- The sleeve holds the front needle bearing of a breaker's cam shaft in its mechanism plate.
- Plate: 5 thick, bored 36.98. Distances below count from its back face.
- Bearing: drawn cup, 22 x 28 x 10, pressed in. It must lie wholly on the shaft's hardened journal, which runs from 3 behind to 8 in front.
- A stop arm turns directly behind that length and a drive dog directly in front; neither may be touched.
- Radial load 3.6 kN: the closing spring's 1,720 N overhangs, 1,720 x 148.5/70.2. The sleeve goes in from behind and must not work forward.
- Dry gas, 10,000 turns under load, no maintenance.
- 3,000 a year.

A drawn cup takes its shape from its housing, and the plate would hold only 5 of its 10 mm. The sleeve is therefore as long as the bearing and supports all of it. Placed from 2.3 behind the plate's back face to 7.7 in front, it leaves 0.7 to the stop arm and 0.3 to the drive dog.

The 2.3 flange, Ø40, stops against the back of the plate, so the sleeve can't move forward and its depth needs no gauge. The seat is 37.03 for a hole of 36.98, and the bore, 27.98 once it is in the plate, for a cup of 28; both are press fits. Between them stand 4.5 mm of steel. On the plate the load gives 3,600 / (37 x 5) = 19 MPa.

I turn the bore to 28.01, because the 0.05 press in the plate squeezes it by about 0.03, to 27.98. Turned to 27.98, it would come to 27.95; that is 0.02 under the N7 that the cup needs (27.972 to 27.993), and the needles could bind on the journal. The cup is pressed in only once the sleeve is in the plate, as the free bore doesn't grip it.

I turn it from C45, with seat and bore in one set-up so that they run true to each other. Blackening adds hardly any thickness, so it leaves the fits alone. A 0.5 chamfer leads it into the plate.

The part in CadQuery (millimetres):

```python
"""Bearing sleeve. z runs forward from the back of its flange, which lies 2.3 behind the plate's back face."""

import cadquery as cq

CAM_BEARING = (20, 37, 9)
NEEDLE_BEARING, SLEEVE_FLANGE = (22, 28, 10), (40, 2.3)  # HK2210 in front: it bears 3.6 kN, and is rated for 10.5 at rest
LEAD_IN = 0.5
TIGHT = 0.03
N7 = -0.02
SQUEEZE = 0.03  # the press in the plate takes this off the bore

sleeve = (
    cq.Workplane("XY")
    .circle(SLEEVE_FLANGE[0] / 2)
    .extrude(SLEEVE_FLANGE[1])
    .faces(">Z")
    .workplane()
    .circle((CAM_BEARING[1] + TIGHT) / 2)
    .extrude(NEEDLE_BEARING[2] - SLEEVE_FLANGE[1])
    .faces(">Z")
    .edges()
    .chamfer(LEAD_IN)
    .faces(">Z")
    .workplane()
    .hole(NEEDLE_BEARING[1] + N7 + SQUEEZE)
)

result = sleeve
```
